A quadcopter's arm is a bonded sandwich, 7 mm thick, with a light core. This part is its outer face, above and below. Positions are from the craft's centre, along the arm.

- Root: 20 mm wide, from 33 mm. M2 screws at 38.5 and 55.5 mm and 2 mm dowels at 47 mm, all 5.25 mm to both sides.
- Motor at 170 mm: a 28 mm base on four M3 screws, 9.5 mm from its axis along the arm and 8 mm across. Its shaft end and a 6 mm clip need a hole of 8 mm.
- Propeller guard: a 7.7 mm pilot that enters the same 8 mm hole from below, an M2 screw at 188 mm, and two pegs that straddle the arm's end there, 10.3 mm apart inside.
- A battery 35 mm wide passes the root, on a line at 45 degrees through the centre.
- Load: 5 N of lift at the motor. The propeller blows down on the arm.
- 2,400 a year.

In a sandwich the faces carry the bending, so they can be thin. I take 0.5 mm phenolic laminate. The worst section is at 70 mm, where the arm has narrowed to 12 mm: 5 x 100 / 6.5 / (12 x 0.5) = 13 MPa, far below the laminate's strength. Stiffness is its weaker side, against carbon. The narrow beam also leaves little area in the downwash.

The outline widens to a 30 mm pad, 1 mm beyond the motor's base all round, with R6 where the beam meets it. A nose 10 mm wide fits between the guard's pegs with 0.15 mm on each side.

Square inner corners at the root would stand 16.3 mm from the battery's line and hit a pack that needs 17.5 mm. Rounded to R6 they clear it by 1.2 mm.

The outline is symmetrical about the arm's axis, so one part serves as upper and lower face. It is drilled, then routed in a single pass.

CAD program (CadQuery, mm):

```python
"""Arm skin."""

import math
import cadquery as cq

MOTOR_R = 170
M2_CLEAR = 2.4
M3_CLEAR = 3.4
SKIN_T = 0.5
ARM_START = 33
TAPER_START = 63
BEAM_START = 70
ROOT_W, BEAM_W, PAD_D, NOSE_W, ARM_BLEND = 20, 12, 30, 10, 6
ROOT_ROUND = 6  # keeps the root's inner corners clear of a pack 35 wide
NOSE_X = 18  # guard screw beyond the motor's axis
ROOT_SCREWS, ROOT_DOWEL, ROOT_YS = (38.5, 55.5), 47, (-5.25, 5.25)  # two screws and a dowel on each side of the arm's axis
DOWEL_HOLE = 2.05
MOTOR_HOLES = [(9.5, 0), (0, 8), (-9.5, 0), (0, -8)]  # 16 x 19 motor cross
RELIEF_D = 8  # room for the shaft's clip


def arm_blank(thickness):
    side = [(ARM_START, ROOT_W / 2), (TAPER_START, ROOT_W / 2), (BEAM_START, BEAM_W / 2), (MOTOR_R, BEAM_W / 2)]
    beam = cq.Workplane("XY").polyline([(x, -y) for x, y in side] + side[::-1]).close().extrude(thickness)
    pad = cq.Workplane("XY").center(MOTOR_R, 0).circle(PAD_D / 2).extrude(thickness)
    nose = cq.Workplane("XY").center(MOTOR_R + NOSE_X / 2, 0).slot2D(NOSE_X + NOSE_W, NOSE_W).extrude(thickness)
    return (
        beam.union(pad)
        .union(nose)
        .edges("|Z")
        .filter(lambda e: abs(math.hypot(e.Center().x - MOTOR_R, e.Center().y) - PAD_D / 2) < 0.01)
        .fillet(ARM_BLEND)
        .edges("|Z and <X")
        .fillet(ROOT_ROUND)
    )


def drill_root(part, rows):
    return (
        part.faces(">Z")
        .workplane(origin=(0, 0, 0))
        .pushPoints([(x, y) for x in ROOT_SCREWS for y in rows])
        .hole(M2_CLEAR)
        .pushPoints([(ROOT_DOWEL, y) for y in rows])
        .hole(DOWEL_HOLE)
    )


def drill_tip(part):
    return (
        part.faces(">Z")
        .workplane(origin=(MOTOR_R, 0, 0))
        .pushPoints([(0, 0)])
        .hole(RELIEF_D)
        .pushPoints(MOTOR_HOLES)
        .hole(M3_CLEAR)
        .pushPoints([(NOSE_X, 0)])
        .hole(M2_CLEAR)
    )


skin = arm_blank(SKIN_T)
skin = drill_root(skin, ROOT_YS)
skin = drill_tip(skin)

result = skin
```
